In the base of a mobile robot a 25 kg battery, 244 wide, 130 high and 354 long, slides lengthwise along a steel floor onto a connector. Screws hold its outer end only. Something must keep the inner end from lifting or wandering sideways, taking half the battery's weight upward (123 N) when the vehicle jolts. It stands 80 mm in from the battery's inner end, between two steel chassis walls whose inner faces are 260 apart, and under a top plate 152 above the floor. Yearly need: 200.

Since the battery arrives by sliding, the simplest guide is a portal that it passes through. I cut it from 6.35 mm S235 plate by laser, and it is welded between the chassis walls.

The opening is 246 x 131, which gives the battery 1 mm on each side and 1 above: loose enough to slide, close enough to line it up with its connector. The legs are only 7 wide, because the walls stand right behind them. The bar across the top has to bridge the opening alone, so it is 20 high. With 123 N at its middle, and no credit for its welded ends, it sees 7.6 N m on 423 mm³, or 18 MPa. The whole frame is 151 high and clears the top plate by about 1 mm.

The part in FreeCAD (millimetres):

```python
"""Battery frame. The battery slides through it; it keeps the inner end down and in line.

Drawn lying flat: y is up, with the floor's upper face at y = FLOOR_Z, and the battery slides along z.
"""

import FreeCAD as App
import Part
from FreeCAD import Vector

PLATE_6 = 6.35
FLOOR_Z = 50
WALL_Y = 130
BATTERY_SIZE = (354, 244, 130)

y, top = BATTERY_SIZE[1] / 2 + 1, FLOOR_Z + BATTERY_SIZE[2] + 1
frame = Part.makeBox(2 * WALL_Y, top + 20 - FLOOR_Z, PLATE_6, Vector(-WALL_Y, FLOOR_Z, 0))
opening = Part.makeBox(2 * y, top, PLATE_6, Vector(-y, 0, 0))
opening = opening.makeFillet(2, [e for e in opening.Edges if e.BoundBox.ZLength > PLATE_6 / 2])

result = frame.cut(opening)
Part.show(result)
```
